- The upper half of the case of a slide-in battery pack worn on a belt.
- Datum: outer face of the pack's flat base plate, 2 mm thick; lengths from the socket end.
- Inside: three cells 18.4 mm in diameter and 65 long, side by side at 18.8 pitch, lying on the base from 17.5 to 82.5 mm; a protection board from 11 to 14 mm, 50 wide, its top at 18 mm.
- Base plate: 86 mm long under the case, with two locating tongues whose outer faces are 58.4 mm apart. Outside the case it has two lugs with 62.2 mm between them, from 78 to 84 mm.
- A socket 14 mm wide and 7 high stands on the base at the end and must stay reachable. Its flange, 20 wide and 9.5 high, stands from 1.4 to 2.6 mm and is bedded in glue against the inside of the case's end wall.
- Dock: its holding lips leave 62.8 mm between them for the case.
- Rain; drops from 1 m; the cells may not set the case alight. It is never opened again.
- 2,000 a year.

Two limits fix the width: the cells are 2 × 18.8 + 18.4 = 56 mm across, and the base's lugs leave 62.2, a little less than the dock's lips with 62.8. The cover is 61 outside with walls of 1.2, so it clears the lugs by 0.6 a side, passes the lips with 0.9 a side and fits over the base's tongues with 0.1 a side.

It is moulded in flame-retardant PC-ABS, which can be welded to a base of the same plastic. A weld leaves no screws to loosen in a drop and no open seam between the halves for rain. Round the socket, the glue on its flange closes the gap. A weld by ultrasound needs an edge to melt, and a flat rim would give no seam to rely on, so the rim has a ridge 0.4 high with a point of 60 degrees. It melts and lets the rim down onto the base.

Without a vent, the closed pack would have no way out for the gas of a failing cell, and could burst on the wearer's hip. So the roof has a vent hole of 8 mm, in the middle of its width and 12 mm from the socket end. There the protection board leaves 3.1 mm under the roof for the gas, where the cells would leave only 0.7. A membrane 14 mm across is stuck over the hole from outside; it keeps rain out, and the gas lifts it off. Whether 8 mm is enough is still to be tried on a pack with one cell driven to vent.

- Height: the cells end at 20.4 mm and the inside at 21.1, for an outside of 22.3.
- The walls draft by 1 degree so the cover leaves its core.
- Upright corners have a radius of 5 and the top edge 4, so a falling pack lands on a curve instead of a sharp corner.
- The notch for the socket is 15.2 wide at the rim and narrows upward. It is open at the rim, so the mould forms it without a slide. It is 7.3 high, which leaves 0.3 over the socket and 0.23 a side at the socket's top. A notch 7 high and 14.9 wide would have no play over the socket and only 0.08 a side, so a socket slightly over size would hold the weld open.

The model, in build123d:

```python
"""Battery cover."""

from math import radians, tan
from build123d import *

PACK_W = 61
PACK_L = 86
PACK_H = 22.3
PACK_BASE = 2
PACK_WALL = 1.2
SOCKET = (14, 8, 7)
RIDGE_H = 0.4  # melts in the weld
GAS_VENT_D = 8  # under a stuck-on membrane 14 across
GAS_VENT_Y = 12


def drafted(w, y0, y1, corner, z0, z1, draft=1.5, x=0):
    """Two rounded rectangles to loft between; the second is smaller by the draft."""
    less = abs(z1 - z0) * tan(radians(draft))
    with BuildSketch() as first:
        RectangleRounded(w, y1 - y0, corner)
    with BuildSketch() as second:
        RectangleRounded(w - 2 * less, y1 - y0 - 2 * less, corner - less)
    return [Pos(x, (y0 + y1) / 2, z0) * first.sketch, Pos(x, (y0 + y1) / 2, z1) * second.sketch]


def pack_body(inset, past=0):
    with BuildPart() as body:
        loft(drafted(PACK_W - 2 * inset, inset, PACK_L - inset, 5 - inset, PACK_BASE - past, PACK_H - inset, 1))
        fillet(body.faces().sort_by(Axis.Z)[-1].edges(), 4 - inset)
    return body.part


def socket_notch():
    with BuildSketch(Plane.XZ.offset(0.5)) as notch:
        with Locations((0, PACK_BASE)):
            Trapezoid(SOCKET[0] + 1.2, SOCKET[2] + 0.3, 87, align=(Align.CENTER, Align.MIN))
            Rectangle(SOCKET[0] + 1.2, 1, align=(Align.CENTER, Align.MAX))  # on down through the weld's ridge
    return notch.sketch


def weld_ridge():
    """A point of 60 degrees along the middle of the rim, blunt by 0.04."""
    half = RIDGE_H * tan(radians(30)) + 0.02
    with BuildPart() as ridge:
        for way, mode in ((-1, Mode.ADD), (1, Mode.SUBTRACT)):
            inset = PACK_WALL / 2 + way * half
            loft(drafted(PACK_W - 2 * inset, inset, PACK_L - inset, 5 - inset, PACK_BASE, PACK_BASE - RIDGE_H, -30 * way), mode=mode)
    return ridge.part


with BuildPart() as cover:
    add(pack_body(0))
    add(pack_body(PACK_WALL), mode=Mode.SUBTRACT)
    add(weld_ridge())
    extrude(socket_notch(), -4, mode=Mode.SUBTRACT)
    with Locations((0, GAS_VENT_Y, PACK_H)):  # lets out the gas of a failing cell
        Cylinder(GAS_VENT_D / 2, 4, mode=Mode.SUBTRACT)

result = cover.part
```
